A toothed rack lies along the base of a body positioner, 1,220 mm long, in a shop full of weld spatter. We need a cover for the front half of it, 150 a year.

Measure x from the base's end, y from the rack's middle line (front is minus), z from the base's underside.
- The base's top is at z = 20.
- A bracket at each end takes up 100 mm of the length. It is 122 mm wide, with its top at z = 112 and M6 threads at x = 16, 84, 1,136 and 1,204, y = -43.
- A hanger 55 mm wide, centred on y = 0, travels through the top of the cover. The gearbox below it reaches y = -28 and z = 94.
- A carriage passes overhead with its underside at z = 123.
- A beam in front starts at y = -97.

The cover carries only its own weight and knocks.

Between the brackets the cover has to span more than a metre without support, so it is an angle: a top flange and a front wall with one bend between them. The wall reaches from z = 116 down to z = 24, and this depth keeps the strip straight. The 4 mm gap below it clears the base.

The top flange ends at y = -30, which leaves 2.5 mm to the travelling hanger. Over the last 103 mm at each end the wall and the bend are cut away, so the flange lies flat on the bracket's top.

Only 7 mm remain between the strip and the carriage above. A 6 mm cap head would leave 1 mm, so the four M6 holes are countersunk. The countersink is 3.4 mm deep, which 3 mm sheet cannot hold; the strip is 4 mm thick. It is laser cut from DC01, or rather its hot-rolled counterpart DD11, which is what is sold at this thickness, then bent, drilled in a jig and painted.

The model, in build123d:

```python
"""Front strip."""

from typing import NamedTuple
from build123d import *

base_length = 1220
base_thick = 20
heavy_sheet = 4
tunnel_width = 122
tunnel_top = 112
tunnel_slot = 60
bracket_length = 100
CUT = Mode.SUBTRACT
PITCH = {3: 0.5, 4: 0.7, 5: 0.8, 6: 1, 8: 1.25, 10: 1.5, 12: 1.75, 16: 2}
CLEARANCE = {4: 4.5, 5: 5.5, 6: 6.6, 8: 9, 10: 11, 12: 13.5, 16: 17.5}
WAY = {"+X": (1, 0, 0), "-X": (-1, 0, 0), "+Y": (0, 1, 0), "-Y": (0, -1, 0), "+Z": (0, 0, 1), "-Z": (0, 0, -1)}


class Holes(NamedTuple):
    """Like holes in one face: the way it looks, its coordinate, and the two other coordinates of each hole."""

    face: str
    level: float
    spots: list
    d: float
    depth: float
    through: bool = True
    tap: int = 0
    tap_depth: float = 0
    bore: float = 0
    bore_depth: float = 0
    sink: float = 0
    ream: bool = False
    flat: bool = False
    fine: float = 0

    @property
    def pitch(self):
        return self.fine or PITCH[self.tap]

    def points(self, below=0.0):
        level = self.level - below * (1 if self.face[0] == "+" else -1)
        return [point(self.face[1], level, *spot) for spot in self.spots]

    def seats(self, lift=0.0):
        """Where the heads of its screws bear."""
        return [Plane(p, z_dir=WAY[self.face]).location for p in self.points(self.bore_depth - lift)]

    def threads(self):
        return [{"male": False, "d": self.tap, "pitch": self.pitch, "from": a, "to": b} for a, b in zip(self.points(), self.points(self.tap_depth))]


def countersunk(face, level, spots, m, depth):
    return Holes(face, level, spots, CLEARANCE[m], depth, sink=2.24 * m)  # ISO 10642


def point(axis, level, u, v):
    return {"X": (level, u, v), "Y": (u, level, v), "Z": (u, v, level)}[axis]


def both(size, middle=0.0):
    return (middle - size / 2, middle + size / 2)


def grid(us, vs):
    return [(u, v) for u in us for v in vs]


def across(axis, span):
    """The sketch plane for a feature that runs along the axis over the span."""
    return {"X": Plane.YZ.offset(min(span)), "Y": Plane.XZ.offset(-max(span)), "Z": Plane.XY.offset(min(span))}[axis]


def outlined(plane, corners):
    """A sketch from corners (u, v) or (u, v, radius)."""
    turning = sum(a[0] * b[1] - b[0] * a[1] for a, b in zip(corners, [*corners[1:], corners[0]]))
    with BuildSketch(plane) as sketch:
        Polygon(*[c[:2] for c in corners][:: 1 if turning > 0 else -1], align=None)
        for corner in corners:
            if len(corner) > 2 and corner[2]:
                fillet(sketch.vertices().sort_by_distance((*corner[:2], 0))[0], corner[2])
    return sketch.sketch


def prism(axis, corners, span, mode=Mode.ADD):
    plane = across(axis, span)
    extrude(outlined(plane, corners), abs(span[1] - span[0]), dir=plane.z_dir, mode=mode)


def block(xs, ys, zs, mode=Mode.ADD):
    with Locations((min(xs), min(ys), min(zs))):
        Box(*(abs(b - a) for a, b in (xs, ys, zs)), align=Align.MIN, mode=mode)


def folded(axis, line, thick, span):
    """Bent sheet along its middle line; the inside radius is one thickness."""
    ways = [(Vector(*b) - Vector(*a)).normalized() for a, b in zip(line, line[1:])]
    faces = []
    for side in (1, -1):
        faces.append([])
        for p, before, after in zip(line, [ways[0], *ways], [*ways, ways[-1]]):
            turn, mitre = before.cross(after).Z, (before + after) / (1 + before.dot(after))
            radius = 0 if abs(turn) < 1e-6 else thick if turn * side > 0 else 2 * thick
            faces[-1].append((p[0] - side * mitre.Y * thick / 2, p[1] + side * mitre.X * thick / 2, radius))
    prism(axis, faces[0] + faces[1][::-1], span)


def drill(*tables):
    for h in tables:
        places = [Plane(p, z_dir=WAY[h.face]).location for p in h.points()]
        with Locations(*places):
            if h.sink:
                CounterSinkHole(h.d / 2, h.sink / 2, h.depth, 90)
            elif h.bore:
                CounterBoreHole(h.d / 2, h.bore / 2, h.bore_depth, h.depth)
            else:
                Cylinder(h.d / 2, h.depth, align=(Align.CENTER, Align.CENTER, Align.MAX), mode=CUT)
            if h.tap:
                Cylinder(h.tap / 2, h.tap_depth, align=(Align.CENTER, Align.CENTER, Align.MAX), mode=CUT)


bracket_low = base_thick + heavy_sheet
strip_xs, strip_y = both(68, bracket_length / 2), 43
strip_screw_xs = [u for x in strip_xs for u in (x, base_length - x)]
front_strip_holes = [countersunk("+Z", tunnel_top + heavy_sheet, grid(strip_screw_xs, [-strip_y]), 6, heavy_sheet)]

side, top = -(tunnel_width - heavy_sheet) / 2, tunnel_top + heavy_sheet / 2
with BuildPart() as part:
    folded("X", [(-tunnel_slot / 2, top), (side, top), (side, bracket_low)], heavy_sheet, (0, base_length))
    for x in (0, base_length):
        block(both(2 * bracket_length + 6, x), (-tunnel_width / 2, -tunnel_width / 2 + 9), (0, top + heavy_sheet), CUT)
    drill(*front_strip_holes)

result = part.part
```
